This disc is the crank arm of a small crawling robot, one on each end of the motor's shaft, so 40,000 a year. It seats on a hub 20 mm across along X and 15 mm along Y, and with the shaft's axis as datum it is driven by two key heads of 2.5 x 5 mm at X ±5, which stand 2.4 mm out of the hub. A screw head, 4.4 mm across and 1.9 mm high, stands at the centre, and a rod sweeps over the disc's outer face. The rod hangs on a paper fastener at Y 10, whose flat shank measures 0.8 mm along X and 2 mm along Y; its legs are spread behind the disc and have to stay along X. The disc also keeps a 0.8 mm thick rubber band from leaving the hub. The rod pulls with up to 22 N, and stall torque is 78 N mm.

A disc laser-cut from 2.5 mm plywood is thick enough to sink the 1.9 mm screw head and the 2.4 mm keys, so the rod passes over a flat face. The 6 mm centre hole clears the head all round; it leaves only 0.8 mm of wood to each key slot. Torque pushes the keys along the slots, but their grip presses on this thin wood too, and so does the rod, which at stall pulls across the crank with up to 78 / 10 = 7.8 N. I accept that because one of the two keys then always bears on the outer side of its slot, with about 7 mm of wood behind it, so the disc is still driven if the thin wood cracks.

The diameter is 27 mm. That leaves about 2.4 mm of wood outside the fastener's hole, and a rim 3.5 mm beyond the hub that holds the band in.

A round hole would let the fastener turn, and its legs could swing into the hub. The hole is therefore 1.8 mm, narrower than the shank, with two keyways that make a slot of 0.9 x 2.1 mm. The shank enters only with its 2 mm width along Y. The key slots bow inward and grip by about 0.1 mm, so the disc pushes on by hand.

The part in CadQuery (millimetres):

```python
"""Crank disc."""

import cadquery as cq

PLY = 2.5
GRIP = 0.1  # slots are this much tighter than what they hold: twice what the sheet's thickness may stray
FLARE = 0.3  # crush-fit slots open by this much toward their corners
CRANK_R = 10
DISC_D, DISC_HOLE = 27, 6
PIN_HOLE, PIN_PLAY = 1.8, 0.1  # narrower than the crank pin's shank, which only enters by its keyways
KEY_W, KEY_PITCH = 5, 10
BRAD_LEG_W = 2
BRAD_LEG_T = 0.4


def crush_slot(length, width):
    """A slot for a tenon of that size; its sides bow in, so that they bite the tenon."""
    x, y = (length + FLARE) / 2, (width + FLARE) / 2
    bow = (FLARE + GRIP) / 2
    return (
        cq.Workplane("XY")
        .moveTo(x, y)
        .threePointArc((0, y - bow), (-x, y))
        .threePointArc((-x + bow, 0), (-x, -y))
        .threePointArc((0, -y + bow), (x, -y))
        .threePointArc((x - bow, 0), (x, y))
        .close()
        .extrude(PLY / 2, both=True)
    )


disc = cq.Workplane("XY").circle(DISC_D / 2).circle(DISC_HOLE / 2).extrude(PLY / 2, both=True)

# Two keyways take the edges of the crank pin's flat shank, and keep its spread legs along the hub's flat
pin_hole = cq.Workplane("XY").center(0, CRANK_R).circle(PIN_HOLE / 2).extrude(PLY / 2, both=True)
keyways = (
    cq.Workplane("XY")
    .center(0, CRANK_R)
    .rect(2 * BRAD_LEG_T + PIN_PLAY, BRAD_LEG_W + PIN_PLAY)
    .extrude(PLY / 2, both=True)
)
disc = disc.cut(pin_hole.union(keyways))

slot = crush_slot(PLY, KEY_W)
for x in (-KEY_PITCH / 2, KEY_PITCH / 2):
    disc = disc.cut(slot.translate((x, 0, 0)))

result = disc
```
